This plate closes one end of a linear axis frame and carries two pulley housings. We need 400 a year. Measure y from the centreline, positive to the right seen from outside, and z from the frame's underside.

- Frame end, 280 × 154: M8 threads at (0, 16), (0, 52), (±116, 52), (±121, 144.5).
- Housings, outside: M8 screws entering 13 mm at (16, 27), (104, 27), (16, 130), (104, 130), (−16, 32), (−104, 32), (−16, 125), (−104, 125); 8 mm dowels entering 10 mm at (±16, 108), (±104, 108).
- Belts, 50 wide, pass at y ±57.5, z 17 to 21.5 and 135.5 to 140. The lower run is pulled through blind, over two ledges in the frame at z 12.
- A buffer stem's M8 stud enters from inside at (0, 87).
- T-nuts must slide past into frame slots: underneath at y ±101 (20 wide, 16 deep); in the flanks at z 27.5 (19 wide, 15 deep) and 56 (16 wide, 12 deep).

Each housing presses inward with up to 12.5 kN. The buffer pushes outward with about 18 kN.

The belts press this plate against the frame, so its screws mainly have to resist the buffer: 18 kN over six M8, or 3 kN each on average. I mill it from 6061-T6 flat bar in two set-ups and anodise it.

The 22 mm thickness comes from the housing threads: 15 mm of thread plus 3 mm of drill run-out leaves 4 mm closed behind them. The frame screws' heads are sunk 9 mm, so the housings sit flat over them.

The upper belt windows are 62 × 18, the lower ones 56 × 14. Both mouths of the lower windows have a 2 mm chamfer, so a belt end drawn through on a cord doesn't catch.

For the T-nuts I cut two notches 24 wide up to z 19. The flanks step in to y 124 between z 18 and 42, and to 127.5 up to z 65. The lower edge stays 5 mm above the bed.

CAD program (FreeCAD, mm):

```python
"""End plate."""

import math
import FreeCAD as App
import Part
from FreeCAD import Vector

PITCH = {4: 0.7, 6: 1.0, 8: 1.25, 10: 1.5}
TAP_DRILL = {4: 3.3, 6: 5.0, 8: 6.8, 10: 8.5}
CLEARANCE = {4: 4.5, 8: 9.0, 10: 11.0}
RUN_OUT = 2.4  # pitches drilled below a thread
COUNTERBORE_D = 15
HEAD_SINK = 9
DOWEL_D = 8
DOWEL_SEAT_D = 7.98
DOWEL_DEPTH = 10.5
LEAD_IN = 0.5
FRAME_H = 154
FOOT_SLOT = (101, 12, 8, 20, 16)  # y, mouth, lip, width, depth, for DIN 508 nuts 12 x M10
SILL_Z = 12  # lower edge of the lower windows, level with the frame's ledges for the belt
FRAME_PORTS = [(0, 16), (0, 52), (116, 52), (121, 144.5), (-121, 144.5), (-116, 52)]
LANE_Y = 57.5
END_T, END_Y, END_Z, END_R = 22, 139, 5, 4
WAIST = [(124, 18), (127.5, 42), (END_Y, 65)]  # y above each step, z of the step
NOTCH_W, NOTCH_Z, RELIEF_R = 24, 19, 3
WINDOWS = [(136, 62, 18), (SILL_Z + 7, 56, 14)]  # z, width, height
WINDOW_LEAD_IN = 2  # at both mouths of the lower windows
DRIVE_BOLTS = [(16, 27), (104, 27), (104, 130), (16, 130)]
IDLER_BOLTS = [(-16, 125), (-104, 125), (-104, 32), (-16, 32)]
HOUSING_DOWELS = [(16, 108), (104, 108)]
END_THREAD = 15
BUFFER_Z = 87


def corners(length, width):
    return [(-length / 2, -width / 2), (length / 2, -width / 2), (length / 2, width / 2), (-length / 2, width / 2)]


def flipped(points):
    return [(-p[0], *p[1:]) for p in reversed(points)]


def symmetric(half):
    return half + flipped(half)


def outline(points):
    """A face at x = 0 through points (y, z) or (y, z, corner radius)."""
    spots = [Vector(0, p[0], p[1]) for p in points]
    bends = []
    for i, point in enumerate(points):
        spot = spots[i]
        if len(point) < 3:
            bends.append([spot])
            continue
        radius = point[2]
        back = (spots[i - 1] - spot).normalize()
        ahead = (spots[(i + 1) % len(spots)] - spot).normalize()
        half_angle = back.getAngle(ahead) / 2
        setback = radius / math.tan(half_angle)
        middle = spot + (back + ahead).normalize() * (radius / math.sin(half_angle) - radius)
        bends.append([spot + back * setback, middle, spot + ahead * setback])
    edges = []
    for i, bend in enumerate(bends):
        edges.append(Part.LineSegment(bends[i - 1][-1], bend[0]).toShape())
        if len(bend) == 3:
            edges.append(Part.Arc(*bend).toShape())
    return Part.Face(Part.Wire(edges))


def rounded_box(y, z, width, height, radius):
    return outline([(y + a, z + b, radius) for a, b in corners(width, height)])


def holes(shape, places, diameter, depth, lead_in=0):
    """Holes from the face at x = END_T, down along -x."""
    down = Vector(-1, 0, 0)
    for y, z in places:
        mouth = Vector(END_T, y, z)
        shape = shape.cut(Part.makeCylinder(diameter / 2, depth, mouth, down))
        if lead_in:
            shape = shape.cut(Part.makeCone(diameter / 2 + lead_in, diameter / 2, lead_in, mouth, down))
    return shape


def tapped(shape, places, size, depth):
    shape = holes(shape, places, size, depth)
    return holes(shape, places, TAP_DRILL[size], depth + RUN_OUT * PITCH[size])


def counterbored(shape, places, sink, depth):
    shape = holes(shape, places, COUNTERBORE_D, sink)
    return holes(shape, places, CLEARANCE[8], depth)


def dowel_holes(shape, places, diameter=DOWEL_SEAT_D, depth=DOWEL_DEPTH):
    shape = holes(shape, places, diameter, depth, LEAD_IN)
    return holes(shape, places, DOWEL_D - 0.2, depth + 1)


def relieved_side(radius):
    """Underside and flank of an end piece, relieved so that nuts slide past it into the frame's slots."""
    (deep, ledge), (shallow, step), (side, eave) = WAIST
    near, far = FOOT_SLOT[0] - NOTCH_W / 2, FOOT_SLOT[0] + NOTCH_W / 2
    return [(near, END_Z), (near, NOTCH_Z, RELIEF_R), (far, NOTCH_Z, RELIEF_R), (far, END_Z), (side, END_Z), (side, ledge), (deep, ledge, RELIEF_R),
            (deep, step, RELIEF_R), (shallow, step), (shallow, eave, RELIEF_R), (side, eave), (side, FRAME_H, radius)]


def end_plate_outline():
    return outline(symmetric(relieved_side(END_R)))


def belt_windows():
    return [rounded_box(side * LANE_Y, z, width, height, RELIEF_R) for z, width, height in WINDOWS for side in (1, -1)]


plate = end_plate_outline().extrude(Vector(END_T, 0, 0))
for window in belt_windows():
    plate = plate.cut(window.extrude(Vector(END_T, 0, 0)))

window_z, window_w, window_h = WINDOWS[1]
mouths = [e for e in plate.Edges
          if e.BoundBox.XLength < 0.01
          and abs(abs(e.CenterOfMass.y) - LANE_Y) < window_w / 2 + 0.1
          and abs(e.CenterOfMass.z - window_z) < window_h / 2 + 0.1]
plate = plate.makeChamfer(WINDOW_LEAD_IN, mouths)

plate = counterbored(plate, FRAME_PORTS, HEAD_SINK, END_T)
plate = tapped(plate, DRIVE_BOLTS + IDLER_BOLTS, 8, END_THREAD)
plate = dowel_holes(plate, symmetric(HOUSING_DOWELS))
plate = holes(plate, [(0, BUFFER_Z)], 8, END_T)

result = plate
Part.show(result)
```
